A servo's arm works a sliding lock through this link, which passes over the servo's own body.

Distances run from the middle of the arm's eye, along the line to the slider's eye.

- Arm: 1.5 mm thick, hole 1.3 mm, countersunk on both faces. Its top is 0.75 mm above the datum, and the arm's hub lies under the line at the same height.
- Slider's eye: 17.9 mm along and 10.7 mm lower. It is also 1.5 mm thick with a countersunk 1.3 mm hole, and is open above and below, 2.4 mm wide. The lower opening is 1.4 mm high and ends 0.4 mm past the hole's middle, on the side away from the arm. The eye's edge toward the arm is 3 mm from that middle.
- Both holes are vertical, and the link turns in both.
- Servo body: to 10.3 mm along, top 3.9 mm below the datum. Its lug reaches 14.1 mm, top 7.9 mm below; a screw head on it reaches 13.6 mm, top 6.6 mm below.
- Push and pull: up to 15 N while a lock is set or drawn, with little spring.
- The link must stay in without separate fasteners. Arm and slider piece can be threaded on before they are screwed down.
- 100 a year.

With only two eyes and no fasteners, a single bent wire does the job: a Z bend through the arm and a hook through the slider's eye. Each end has a toe 1 mm long past its bend, so it can't slip out.

The slider's eye shapes the hook in two places.

- The eye's edge is 3 mm from its middle, and it swings up over the toe as the slider piece goes round the last bend. A leg that lay on the eye on that side would leave it only 2.2 mm. So the link comes down on the far side of the eye, and bends back into it at 60 degrees from upright. The edge then swings clear by 1.2 mm, and in a push the bend bears on the eye's far rim. The link reaches 1.8 mm past the eye's middle. The head of the slider piece's screw begins at 1.9 mm, so a driver still gets in.
- The lower opening ends 0.4 mm past the middle, where round wire reaches 0.6 mm. The toe couldn't pass, and the last bend would cut 0.1 mm into the opening's end. So both have a flat 0.2 mm deep on their outer side, ground on the last 2.9 mm of the wire before it is bent. The toe then just passes, with the hole's 0.05 mm of play, and the bend clears the end by 0.1 mm while the link is in line with the slider. As the lock is set, the link turns to 14 degrees from that line, and an edge of the flat reaches 0.30 × cos 14° + 0.45 × sin 14° = 0.40 mm past the middle. In a push it then rubs on the opening's end. That pushes the slider the right way, but may wear it.

In a pull the toe holds the hook down. In a push the hook sinks 0.05 mm onto the rim, which gives 0.05 × 10.7 / 20.2 = 0.03 mm. The wire's own bending gives more. At 15 N its moment is about 70 N mm (root mean square) over 26 mm of wire, and its stiffness is 19,300 N mm²: 70² × 26 / (15 × 19,300) = 0.44 mm.

The lock's stroke has 0.2 mm to spare, but play takes more than that: 0.05 mm in each of the link's two holes, and 0.15 mm in the racks and pinion behind the slider. At the end of that stroke only the two pawl springs push back, with up to 1.5 N each. Their 3 N bend the wire by 0.09 mm, which makes 0.12 mm of give in all. An end point taken from the arm's angle would so leave the lock short by 0.1 + 0.15 + 0.12 − 0.2 = 0.17 mm.

So the servo's end point must be set on the finished lock: the arm goes on until the slider itself, pushed against both springs, has made its full stroke. That takes up the link's play and give, and leaves 0.2 − 0.15 = 0.05 mm. From there friction may add 15 × 0.05 / 0.44 = 1.7 N to the push; above that the lock wouldn't set fully.

The wire is 1.2 mm thick for the 1.3 mm holes. All bends have a centreline radius of 1.2 mm, tight enough to pass through the countersinks, and all lie in one plane.

From the arm it runs straight for 8 mm, until it is past the hub. Then it drops at 45 degrees, 2.3 mm clear of the lug's screw. A steeper drop would start farther out and spring more.

That drop costs bending: 15 N × 10.7 mm = 160 N mm. Shared by both ends it makes about 470 MPa in straight wire, and 950 MPa if one end takes it all. On the inner side of the tight bends it is 1.6 times as much: 760 and 1,530 MPa. In fact the top bend bears the most, about 105 N mm, which makes 990 MPa on its inner side. Soft wire would bend for good, so it is spring-hard stainless 304, which yields at about 1,300 MPa. If one end takes it all, only the skin inside the bend yields: the whole section gives way at 1,300 × 1.2³ / 6 = 370 N mm. One such load does no harm, but push and pull in turn would yield the skin both ways and crack it in time, and even the top bend's 990 MPa both ways may be too much for a long life. So before the links are made in number, one must be run at 15 N both ways for as many strokes as a lock will make, and the eye's rim and the end of its lower opening must be checked for wear. The push at the end of the setting stroke must be measured too: it may rise by no more than 1.7 N above what it was when the end point was set.

The model, in CadQuery:

```python
"""Wire link. Y runs from the arm's eye toward the slider's, and Z up; the middle of the arm's eye is at Y = 0, Z = 19.55."""

import math
import cadquery as cq

SERVO_Y = 34
SERVO_Z = 10.6
HORN_TOP = 9.7
HORN_T = 1.5
HORN_ANGLE = 30
CRANK = 6
LINK_D = 1.2
LINK_R = 1.2
LINK_LAND = 0.4
LINK_SLOPE = 45
LINK_TOE = 1
LINK_LEAN = 60  # from upright: the link enters the slider's eye from the far side, and this bend bears on the rim in a push
LINK_UPRIGHT = 0.3  # the straight in the slider's eye
LINK_FLAT = 0.2  # depth of the flat outside the last bend and toe, which pass the end of the slider's lower opening
LINK_AT = (1, 46.6)  # the slider's eye, seen from above; CRANK_AT is the arm's
TAB_TOP = 9.6
CRANK_AT = (CRANK * math.sin(math.radians(HORN_ANGLE)), SERVO_Y - CRANK * math.cos(math.radians(HORN_ANGLE)))


def polar(r, angle):
    return cq.Vector(r * math.cos(math.radians(angle)), r * math.sin(math.radians(angle)))


def walk(start, heading, steps):
    """Start, middle and end, each as (point, heading), of the straights (length) and bends (angle, radius) of a path."""
    at, out = cq.Vector(*start), []
    for step in steps:
        if isinstance(step, tuple):
            turn = math.copysign(90, step[0])
            centre = at + polar(step[1], heading + turn)
            marks = [(centre + polar(step[1], heading - turn + step[0] * f), heading + step[0] * f) for f in (0, 0.5, 1)]
        else:
            marks = [(at + polar(step * f, heading), heading) for f in (0, 0.5, 1)]
        out.append(marks)
        at, heading = marks[-1]
    return out


def link_path():
    """A Z bend in the arm, along the servo, and down to a hook through the slider's eye; in (y, z)."""
    under, span = (HORN_T + LINK_LAND) / 2 + LINK_R, math.dist(CRANK_AT, LINK_AT)
    start = (-LINK_TOE - LINK_R, SERVO_Z + HORN_TOP - under)
    steps = [LINK_TOE, (90, LINK_R), LINK_LAND, (-90, LINK_R), 0, (-LINK_SLOPE, LINK_R), 0, (LINK_SLOPE - 90 - LINK_LEAN, LINK_R), (LINK_LEAN, LINK_R), LINK_UPRIGHT, (-90, LINK_R), LINK_TOE]
    steps[6] = (walk(start, 0, steps)[-1][2][0].y - TAB_TOP + under) / math.sin(math.radians(LINK_SLOPE))
    steps[4] = span - LINK_R - LINK_TOE - walk(start, 0, steps)[-1][2][0].x
    return start, 0, steps


def beside(mark, off):
    """The point at a distance to the left of a mark."""
    p, h = mark
    q = p + polar(off, h + 90)
    return q.x, q.y


def trace(wp, legs, off=0):
    """Draw the legs on from the current point, at a distance to their left."""
    for marks in legs:
        _, b, c = (beside(mark, off) for mark in marks)
        wp = wp.lineTo(*c) if marks[0][1] == marks[2][1] else wp.threePointArc(b, c)
    return wp


legs = walk(*link_path())
start = link_path()[0]
path = trace(cq.Workplane("YZ").moveTo(*start), legs).wire()
link = (
    cq.Workplane(cq.Plane(origin=(0, *start), xDir=(1, 0, 0), normal=(0, 1, 0)))
    .circle(LINK_D / 2)
    .sweep(path)
)

# The flat follows the outside of the last bend and the toe
near, far = LINK_D / 2 - LINK_FLAT, LINK_D
hook = legs[-2:]
back = [marks[::-1] for marks in reversed(hook)]
flat = trace(cq.Workplane("YZ").moveTo(*beside(hook[0][0], near)), hook, near)
flat = trace(flat.lineTo(*beside(back[0][0], far)), back, far).close()

result = link.cut(flat.extrude(LINK_D, both=True))
```
